This part floors a cat toy's feather turntable and lids the gearbox below. Heights from ground, radii from the upright axis; mm.
- Turntable: underside 32.8, top 34.6 (the pivot stays below it), bore 10.3, sweep radius 66.
- Six ports from 0°, every 60°: 29x13, round-ended, centred at 39.
- Drum's upper half, joining at 39: screws at radius 72.3 (90, 210, 330°), 2 mm dowels 9° before.
- Shell: inside radius 75.8 at 39; screws at radius 38.5 (15°, every 90°), faces at 22.
- Driver access: radius 61 (30, 150, 270°).
- Gear: radius 30.4, top 29.8; 11.8 boss to 31; 4.95 hub to 33.3. Cluster gear: 20 across, pin 2, radius 32.6, 43°; motor from it toward 121°, ending at 31.4, 15.5 wide, top 30.5.
- Gear tray: face 26.1, with a centring step 62.2 across up to 27.1; screws at radius 36.5 (90, 206, 330°) and 52.9 (64°).
- Key board: face 21.3, screws at radius 42.8 (0, 300°); backed against the charging plug's push at radius 55.9 (323°).
- Cell: 30.5x37x5.3, radius 49.5, 240°.
- Wires, 1 mm thick, rise past the drum at radius 70.5: seven abreast, 8.8 wide, at 340°; two at 100°.
- 50 N from above; 100,000 yearly.

So many neighbours meet here that one ABS moulding does the work of several parts. The ports are cut at their middle height, so each half tunnel is open upward and the part leaves the mould without slides. Their inner mouths flare at 23° to lead the plumes in, while the floor at 32.5 mm runs on flat.

The turntable rides on a ring only 0.3 mm high at 20 mm radius, where friction has a short arm. It turns on a 10 mm pivot. The gear's hub ends above the floor, so its 5.15 mm bearing runs up inside that pivot.

The dowels enter radial slots. The two halves may shrink differently and still stay centred, because three slots 120° apart fix both position and angle.

Underneath, a 1.5 mm wall closes the gearbox down to the tray. Bosses reach down to the shell and the key board, and low ribs frame the cell. The driver's holes are 5.5 mm across.

CAD program (build123d, mm):

```python
"""Lower deck. The feather's floor; underneath it is the gearbox's lid and carries cell, key board and lower shell."""

import functools
import math
from build123d import *

RIM_R = 78
SEAM_Z = 39
SHOULDER_Z, CROWN_Z, UPPER_WEIGHT = 63, 64.5, 1.15
BELLY_Z, BELLY_R, LOWER_WEIGHT = 12, 42, 0.75
DOME_R = 45.3
PORTS = 6
PORT_W = 29
PORT_H = 13
POSTS = 4
POST_ANGLE = 15
WALL, DECK, RIB, DRAFT, LEAD = 2.2, 2, 1.5, 0.75, 0.3
PLAY, GAP = 0.2, 0.3  # in a running bore, and between pieces that pass each other
PILOT_D, CLEAR_D, BOSS_D = 1.8, 2.4, 4.8
GATE_FLAT = 0.3  # off the deck's rim, so that its gate stands clear of the shell
BELLY_SCREW_R = 38.5
BELLY_SCREW_Z = 20
DRUM_R, ROOF_Z, TRACK_R, PIVOT_D = 66.5, 51.5, 20, 10
FUNNEL_R, FUNNEL_ANGLE = 72, 23  # the flare of each tunnel's inner mouth: where it runs out, and its slope
SHELF_SCREW_R, DECK_SCREWS = 72.3, (90, 210, 330)
SHELL_SCREW_R, SHELL_SCREW_ANGLE, DRIVER_D = 61, 30, 5.5
DOWEL_D, DOWEL_OFFSET, DOWEL_SLOT = 2, -9, 0.6
HARNESS_ANGLE, TRAVEL_LEAD_ANGLE, WIRE_WAY_W = 340, 100, 9.6
GATE_FLAT_R = RIM_R - WALL - GAP - GATE_FLAT
FLOOR_Z = SEAM_Z - PORT_H / 2
UNDER_Z = FLOOR_Z - DECK
MODULE = 0.5
MESH_ROOM = 0.1
CLUSTER_TEETH = 10
WHEEL_TEETH = 120
CROWN_FACE = (8.6, 10)
MITRE_BACK = 5.8
GEARBOX_ANGLE = 43
MOTOR_ANGLE = 78
MOTOR_FRONT = 12.8
CAN_D = 15.5
CAN_L = 18.6
PAN_R, PAN_Z, EAR_R, EAR_ANGLES, WELL_EAR = 31.2, 26.1, 36.5, (47, 163, 287), (22, -12.5)
SHAFT_D = 2
SHAFT_GRIP = 2.9
SHAFT_CAP = 0.9
WHEEL_D = 24
JOURNAL_L = 10
JOURNAL_PLAY = 0.15
BEARING_D = 8
HUB_D = 5
AXLE_Z = WHEEL_D / 2
CARRIER_TOP = AXLE_Z + MITRE_BACK + 0.05 + RIB
JOURNAL_TOP = CARRIER_TOP + JOURNAL_L
HUB_Z = JOURNAL_TOP + JOURNAL_PLAY
HUB_TOP = HUB_Z + SHAFT_GRIP + SHAFT_CAP
CLUSTER_X = MODULE * (WHEEL_TEETH + CLUSTER_TEETH) / 2 + MESH_ROOM
WHEEL_ROOM = 0.7  # over and under the centre wheel's rim
GATE_ROOM_D = 2.5  # a hole in the deck, over the gate on the centre wheel's hub
TURRET_T = 1.8
TURRET_Z = FLOOR_Z + GAP
TURRET_TOP = TURRET_Z + TURRET_T
BOARD_T = 1.6
KEYS_ANGLE = 330
KEYS_R = 45
KEYS_Z = 19.7
KEYS_SCREWS = ((-8, 21.5), (-8, -21.5))
KEYS_BACK_AT = (10.5, -7)
CELL_ANGLE = 240
CELL_R = 49.5
CELL_SIZE = (30.5, 37, 5.3)


def turn(angle):
    return Rot(0, 0, angle)


GEARBOX = turn(GEARBOX_ANGLE)
WELL = Pos(CLUSTER_X, 0) * turn(MOTOR_ANGLE)  # in the gearbox: x runs from the cluster's pin along the motor
KEYS = turn(KEYS_ANGLE) * Pos(KEYS_R, 0)
CELL = turn(CELL_ANGLE) * Pos(CELL_R, 0)
SHELL_SCREWS = [turn(SHELL_SCREW_ANGLE + 120 * k) * Pos(SHELL_SCREW_R, 0) for k in range(3)]
BELLY_SCREWS = [turn(POST_ANGLE + 360 / POSTS * k) * Pos(BELLY_SCREW_R, 0) for k in range(POSTS)]
TRAY_SCREWS = [*(turn(a) * Pos(EAR_R, 0) for a in EAR_ANGLES), WELL * Pos(*WELL_EAR) * turn(-90)]
DOWELS = [turn(a + DOWEL_OFFSET) * Pos(SHELF_SCREW_R, 0) for a in DECK_SCREWS]


def shelf_places(angles):
    return [turn(a) * Pos(SHELF_SCREW_R, 0) for a in angles]


def slant(height):
    return abs(height) * math.tan(math.radians(DRAFT))


def turned(*points):
    """A solid of revolution about z through (r, z) points; a third number rounds that corner."""
    with BuildPart() as solid:
        with BuildSketch(Plane.XZ) as section:
            Polygon(*(p[:2] for p in points), align=None)
            for r, z, radius in (p for p in points if len(p) == 3):
                fillet(section.vertices().sort_by_distance((r, z, 0))[0], radius)
        revolve(axis=Axis.Z)
    return solid.part


def boss(d, root, tip, lead=0):
    """A drafted boss or pin, d across at its tip, which may have a lead-in."""
    way = math.copysign(1, tip - root)
    end = [(d / 2, tip - way * lead), (d / 2 - lead, tip)] if lead else [(d / 2, tip)]
    return turned((0, root), (d / 2 + slant(tip - root), root), *end, (0, tip))


def bore(d, mouth, end, drafted=False):
    """A cored hole, d across at its end, with a lead-in at its mouth."""
    way, r = math.copysign(1, end - mouth), d / 2 + slant(end - mouth) * drafted
    return turned((0, mouth), (r + LEAD, mouth), (r, mouth + way * LEAD), (d / 2, end), (0, end))


def pilot(mouth, end):
    """The cored hole for a thread-forming screw, drafted a little."""
    way, r = math.copysign(1, end - mouth), PILOT_D / 2
    return turned((0, mouth), (r + LEAD, mouth), (r, mouth + way * LEAD), (r - 0.75 * slant(end - mouth), end), (0, end))


def ring(inner, outer, root, tip):
    """A drafted round wall, between two radii at its root."""
    lean = slant(tip - root)
    return turned((inner, root), (outer, root), (outer - lean, tip), (inner + lean, tip))


def block(length, width, root, tip, corner=0):
    """A drafted rib, pad or pocket, length by width at its root."""
    with BuildPart() as solid:
        with BuildSketch(Plane.XY.offset(root)):
            RectangleRounded(length, width, corner) if corner else Rectangle(length, width)
        extrude(amount=abs(tip - root), dir=(0, 0, math.copysign(1, tip - root)), taper=DRAFT)
    return solid.part


@functools.cache
def lower_body(inset=0):
    """All that lies inside the lower shell's skin, or inside a wall so far within it."""
    rim, belly = (RIM_R - inset, SEAM_Z), (BELLY_R, BELLY_Z + inset)
    with BuildPart() as body:
        with BuildSketch(Plane.XZ):
            with BuildLine():
                Bezier(rim, (rim[0], belly[1]), belly, weights=[1, LOWER_WEIGHT, 1])
                Polyline(belly, (0, belly[1]), (0, SEAM_Z), rim)
            make_face()
        revolve(axis=Axis.Z)
    return body.part


@functools.cache
def upper_body(inset=0):
    rim, crown = (RIM_R - inset, SEAM_Z), (DOME_R - 1, CROWN_Z - inset)
    with BuildPart() as body:
        with BuildSketch(Plane.XZ):
            with BuildLine():
                Bezier(rim, (rim[0], SHOULDER_Z - inset), crown, weights=[1, UPPER_WEIGHT, 1])
                Polyline(crown, (0, crown[1]), (0, SEAM_Z), rim)
            make_face()
        revolve(axis=Axis.Z)
    return body.part


@functools.cache
def port_ways(wall=0, reach=RIM_R + 2):
    """The six ways of the feather through drum and shell, or tunnels with a wall round them."""
    with BuildPart() as ways:
        for k in range(PORTS):
            with BuildSketch(Plane.YZ.rotated((0, 0, 360 / PORTS * k)).offset(DRUM_R - 6)):
                with Locations((0, SEAM_Z)):
                    SlotOverall(PORT_W + 2 * wall, PORT_H + 2 * wall)
            extrude(amount=reach - DRUM_R + 6)
    return ways.part


@functools.cache
def funnels(wall=0):
    """The tunnels' inner mouths, which flare to the sides and upward and lead the plumes in; the floor runs on flat."""
    start = DRUM_R - 4.5
    flare = wall + (FUNNEL_R - start) * math.tan(math.radians(FUNNEL_ANGLE))
    with BuildPart() as mouth:
        with BuildSketch(Plane.YZ.offset(start)):
            with Locations((0, SEAM_Z)):
                SlotOverall(PORT_W + 2 * flare, PORT_H + 2 * flare)
        extrude(amount=FUNNEL_R - start, taper=FUNNEL_ANGLE)
        split(bisect_by=Plane.XY.offset(FLOOR_Z - wall))
    with BuildPart() as mouths:
        with PolarLocations(0, PORTS):
            add(mouth.part)
    return mouths.part


def drum_room(way, grow=0):
    """The room inside the lower (-1) or upper (1) half of the drum."""
    far, r = (ROOF_Z if way > 0 else FLOOR_Z) + way * grow, DRUM_R + grow
    return turned((0, SEAM_Z), (r, SEAM_Z), (r - slant(far - SEAM_Z), far, 2.5 + grow) if way > 0 else (r - slant(far - SEAM_Z), far), (0, far))


def wire_ways():
    return [turn(a) * Pos(DRUM_R + DECK + 0.1, 0) for a in (HARNESS_ANGLE, TRAVEL_LEAD_ANGLE)]


def drum_half(way):
    """Half the drum with its half tunnels, and shelves between them that reach out to the shell."""
    with BuildPart() as half:
        add(drum_room(way, DECK))
        with Locations((0, 0, SEAM_Z + way * DECK / 2)):
            Cylinder(RIM_R, DECK)
        add(port_ways(DECK))
        add(funnels(DECK))
        add((upper_body if way > 0 else lower_body)(WALL + GAP), mode=Mode.INTERSECT)
        add(drum_room(way), mode=Mode.SUBTRACT)
        add(port_ways(), mode=Mode.SUBTRACT)
        add(funnels(), mode=Mode.SUBTRACT)
        with Locations(*wire_ways()), Locations((0, 0, SEAM_Z)):
            Box(12, WIRE_WAY_W, 2 * DECK + 1, align=(Align.MIN, Align.CENTER, Align.CENTER), mode=Mode.SUBTRACT)
        with Locations((0, -GATE_FLAT_R, SEAM_Z)):
            Box(20, WALL, 2 * DECK + 1, align=(Align.CENTER, Align.MAX, Align.CENTER), mode=Mode.SUBTRACT)
    return half.part


def well(grow, root, tip):
    """The gearbox's well round the cluster gear and the travel motor, in the gearbox's frame."""
    end = MOTOR_FRONT + CAN_L + PLAY + grow
    with BuildPart() as solid:
        with Locations(WELL):
            add(boss(2 * (CROWN_FACE[1] + 0.5 + grow), root, tip))
            with Locations((end / 2 + 1, 0)):
                add(block(end - 2, CAN_D + 0.4 + 2 * grow, root, tip, corner=0.5 + grow))
    return solid.part


def dowel_slot():
    """A radial slot with a lead-in. Three of them centre and clock the upper deck, however the two decks shrink."""
    with BuildPart() as slot:
        for grow, depth, taper in ((0, DECK, 0), (LEAD, LEAD, 45)):
            with BuildSketch(Plane.XY.offset(SEAM_Z)):
                SlotCenterToCenter(DOWEL_SLOT, DOWEL_D + 0.15 + 2 * grow)
            extrude(amount=-depth, taper=taper)
    return slot.part


CLUSTER_TOP = UNDER_Z - WHEEL_ROOM + 0.1

with BuildPart() as case:
    add(boss(2 * (PAN_R + RIB), UNDER_Z, PAN_Z))
    add(well(RIB, UNDER_Z, PAN_Z))
    with Locations(*TRAY_SCREWS):
        add(boss(BOSS_D, UNDER_Z, PAN_Z))
        with Locations((-BOSS_D / 2, 0)):
            add(block(BOSS_D, BOSS_D - 0.2, UNDER_Z, PAN_Z))
    add(boss(2 * PAN_R, PAN_Z, UNDER_Z), mode=Mode.SUBTRACT)
    add(well(0, PAN_Z, UNDER_Z), mode=Mode.SUBTRACT)
with BuildPart() as deck:
    add(drum_half(-1))
    # the turret's track and pivot
    add(ring(TRACK_R - 1, TRACK_R + 1, FLOOR_Z, TURRET_Z))
    add(boss(PIVOT_D, FLOOR_Z, TURRET_TOP - PLAY, lead=LEAD))
    # room for the centre wheel's dish, and the bearing for its hub
    add(boss(BEARING_D + 2 * RIB + 1.6, UNDER_Z, HUB_Z + RIB + GAP), mode=Mode.SUBTRACT)
    add(bore(HUB_D + JOURNAL_PLAY, HUB_Z + RIB + GAP, HUB_TOP + PLAY), mode=Mode.SUBTRACT)
    add(boss(GATE_ROOM_D, TURRET_TOP, HUB_TOP), mode=Mode.SUBTRACT)
    with Locations(GEARBOX):
        add(case.part)
        with Locations(WELL):  # the cluster's pin ends in a through hole, whatever its length
            add(boss(2 * SHAFT_D + 0.4, UNDER_Z, CLUSTER_TOP + 0.1))
            add(bore(SHAFT_D + 0.1, CLUSTER_TOP + 0.1, FLOOR_Z), mode=Mode.SUBTRACT)
        with Locations(*TRAY_SCREWS):
            add(pilot(PAN_Z, FLOOR_Z), mode=Mode.SUBTRACT)
    # bosses for the lower shell and the key board, the cell's pocket, and the driver's way to the upper shell's screws
    for places, tip in ((BELLY_SCREWS, BELLY_SCREW_Z + DECK), ([KEYS * Pos(*at) for at in KEYS_SCREWS], KEYS_Z + BOARD_T)):
        with Locations(*places):
            add(boss(BOSS_D, UNDER_Z, tip))
            add(pilot(tip, UNDER_Z + 0.5), mode=Mode.SUBTRACT)
    with Locations(KEYS * Pos(*KEYS_BACK_AT)):
        add(boss(3, UNDER_Z, KEYS_Z + BOARD_T))
    with Locations(CELL):
        with GridLocations(CELL_SIZE[0] - 12, CELL_SIZE[1] + 1 + RIB, 2, 2):
            add(block(5, RIB, UNDER_Z, UNDER_Z - 3))
        with Locations((CELL_SIZE[0] / 2 + 0.5 + RIB / 2, 0)):
            add(block(RIB, 10, UNDER_Z, UNDER_Z - 3))
    with Locations(*SHELL_SCREWS):
        add(bore(DRIVER_D, UNDER_Z, FLOOR_Z), mode=Mode.SUBTRACT)
    with Locations(*shelf_places(DECK_SCREWS)), Locations((0, 0, SEAM_Z)):
        Cylinder((CLEAR_D + PLAY) / 2, 3 * DECK, mode=Mode.SUBTRACT)
    with Locations(*DOWELS):
        add(dowel_slot(), mode=Mode.SUBTRACT)

result = deck.part
```
